Eight open 0.2 mL sample tubes, joined in a row at 9.00 mm pitch and 20.5 to 21.2 mm high, must seat in cycler wells of 17° included taper (from a 5.6 mm mouth 10 mm deep to a 6.4 mm mouth 13 mm deep), hang in 6.5 to 7.5 mm rack holes and stay within a 9 mm wide column. Measured down from the mouth, a 5.6 mm cap plug enters each tube by 2.5 mm and its shoulder stops on the top face with up to 35 N; after a run each tube sticks in its well with 0.75 N, while the user lifts the row by its two middle tubes. The 5 million strips needed a year work from −80 to +100 °C, are autoclaved open at 121 °C, are wiped with ethanol or bleach, and must let heat through to the sample within 2 s.

Heat and sealing pull the wall in opposite directions, so it varies along the tube. The cone matches the wells' 17° and is 0.25 mm thick, which heat crosses in about 0.25² / 0.1 = 0.6 s at polypropylene's diffusivity of 0.1 mm²/s. The collar round the plug is about 0.5 mm thick, with a 5.5 mm bore that the 5.6 mm plug stretches. A 7.2 mm rim gives the cap's shoulder a flat stop, and an 8.2 mm flange carries the tube in a rack.

Medical polypropylene withstands the autoclave and the wipes. Injection moulding forms all eight tubes and their webs at once; each tube is gated in a dimple at its tip, and the bores have 0.6° of draft to leave their core pins.

The webs are 3.2 mm wide and 1.1 mm high. When an end tube lets go last, the web beside the held tubes bears 0.75 N × 22.9 mm / 0.645 mm³ = 27 MPa, just under the yield of about 30 MPa.

CAD program (build123d, mm):

```python
"""Tube strip. Z runs up from the tubes' tips at Z = 0; the mouths are at Z = 21."""

from math import cos, radians, tan
from build123d import *

TUBES = 8
PITCH = 9
HEIGHT = 21
BODY_D = 6.1
SHOULDER_D = 6
SHOULDER_R = 10
CONE_LENGTH = 11
CONE_ANGLE = 17  # included
TIP_R = 1
SEAM_Z = 1.2
SEAM_STEP = 0.03  # inward, so that the seam never bears on the well
DIMPLE_D = 0.8
DIMPLE_H = 0.1
RIM_D = 7.2
RIM_H = 0.9
COLLAR_D = 6.5
FLANGE_D = 8.2
FLANGE_DROP = 4  # below the rim's top
FLANGE_H = 1.2
FLANGE_EDGE = 0.3
ROOT_R = 0.25
EDGE_R = 0.15
BORE_D = 5.5  # at the band's middle, held to 0.03 by ground core pins
SEAL_DEPTH = 1.5  # from the rim to the band's middle
BORE_DRAFT = 0.6  # a side, from the lead-in down to the cone
LEAD_IN_D = 6.1
LEAD_IN_H = 0.5
CONE_WALL = 0.25
FLOOR = 0.5  # thicker, to spread the melt from the gate
BOWL_R = 1.2
WEB_H = 1.1
WEB_W = 3.2
PATCH_H = 3.3
PATCH_ARC = 55
PATCH_START = 220  # from the row's direction
PATCH_RISE = 0.1
SPAN = PITCH * (TUBES - 1)
FLANGE_Z = HEIGHT - FLANGE_DROP
BODY_Z = FLANGE_Z - FLANGE_H
WEB_Z = FLANGE_Z - FLANGE_EDGE
TAPER = tan(radians(CONE_ANGLE / 2))
TIP_D = SHOULDER_D - 2 * CONE_LENGTH * TAPER
SEAM_R = TIP_D / 2 + SEAM_Z * TAPER


def tube_places():
    return GridLocations(PITCH, 0, TUBES, 1)


def corner(sketch, point):
    return sketch.vertices().sort_by_distance(point)[0]


def tube_outside():
    tip = (TIP_D / 2 - SEAM_STEP, 0)
    shoulder = (SHOULDER_D / 2, CONE_LENGTH)
    collar_foot = (COLLAR_D / 2, FLANGE_Z)
    collar_top = (COLLAR_D / 2, HEIGHT - RIM_H)
    rim_top = (RIM_D / 2, HEIGHT)
    with BuildPart() as outside:
        with BuildSketch(Plane.XZ) as section:
            Polygon((0, DIMPLE_H), (DIMPLE_D / 2 - DIMPLE_H, DIMPLE_H), (DIMPLE_D / 2, 0), tip,
                    (SEAM_R - SEAM_STEP, SEAM_Z), (SEAM_R, SEAM_Z), shoulder, (BODY_D / 2, BODY_Z),
                    (FLANGE_D / 2, WEB_Z), (FLANGE_D / 2, FLANGE_Z),
                    collar_foot, collar_top, (RIM_D / 2, HEIGHT - RIM_H), rim_top, (0, HEIGHT), align=None)
            fillet(corner(section, tip), TIP_R)
            fillet(corner(section, shoulder), SHOULDER_R)
            fillet(corner(section, collar_foot), ROOT_R)
            fillet([corner(section, collar_top), corner(section, rim_top)], EDGE_R)
        revolve(axis=Axis.Z)
    return outside.part


def tube_inside():
    inner_tip_d = TIP_D - 2 * CONE_WALL / cos(radians(CONE_ANGLE / 2))
    bowl = (inner_tip_d / 2 + FLOOR * TAPER, FLOOR)
    draft = tan(radians(BORE_DRAFT))
    foot_r = BORE_D / 2 - (HEIGHT - SEAL_DEPTH) * draft
    knee_z = (foot_r - inner_tip_d / 2) / (TAPER - draft)
    knee, throat = [(foot_r + z * draft, z) for z in (knee_z, HEIGHT - LEAD_IN_H)]
    with BuildPart() as inside:
        with BuildSketch(Plane.XZ) as section:
            Polygon((0, FLOOR), bowl, knee, throat, (LEAD_IN_D / 2, HEIGHT), (0, HEIGHT), align=None)
            fillet(corner(section, bowl), BOWL_R)
            fillet(corner(section, knee), SHOULDER_R)
        revolve(axis=Axis.Z)
    return inside.part


def patch():
    """It follows the body's draft and runs up into the flange, so that it draws."""
    draft = (BODY_D - SHOULDER_D) / 2 / (BODY_Z - CONE_LENGTH)
    face_r = BODY_D / 2 + PATCH_RISE
    low, high = BODY_Z - PATCH_H, BODY_Z + FLANGE_H / 2
    with BuildPart() as pad:
        with BuildSketch(Plane.XZ.rotated((0, 0, PATCH_START))):
            Polygon((BORE_D / 2, low), (face_r - PATCH_H * draft, low),
                    (face_r + FLANGE_H / 2 * draft, high), (BORE_D / 2, high), align=None)
        revolve(axis=Axis.Z, revolution_arc=PATCH_ARC)
    return pad.part


def strip_outside():
    tube, pad = tube_outside(), patch()
    with BuildPart() as outside:
        with tube_places():
            add(tube)
        with BuildSketch(Plane.XY.offset(WEB_Z)):
            Rectangle(SPAN, WEB_W)
        extrude(amount=WEB_H)
        web_roots = outside.edges(Select.NEW).filter_by_position(Axis.Z, WEB_Z + FLANGE_EDGE / 4, HEIGHT)
        fillet(web_roots, ROOT_R)
        with Locations((-SPAN / 2, 0)):
            add(pad)
    return outside.part


outside, bore = strip_outside(), tube_inside()
with BuildPart() as strip:
    add(outside)
    with tube_places():
        add(bore, mode=Mode.SUBTRACT)

result = strip.part
```
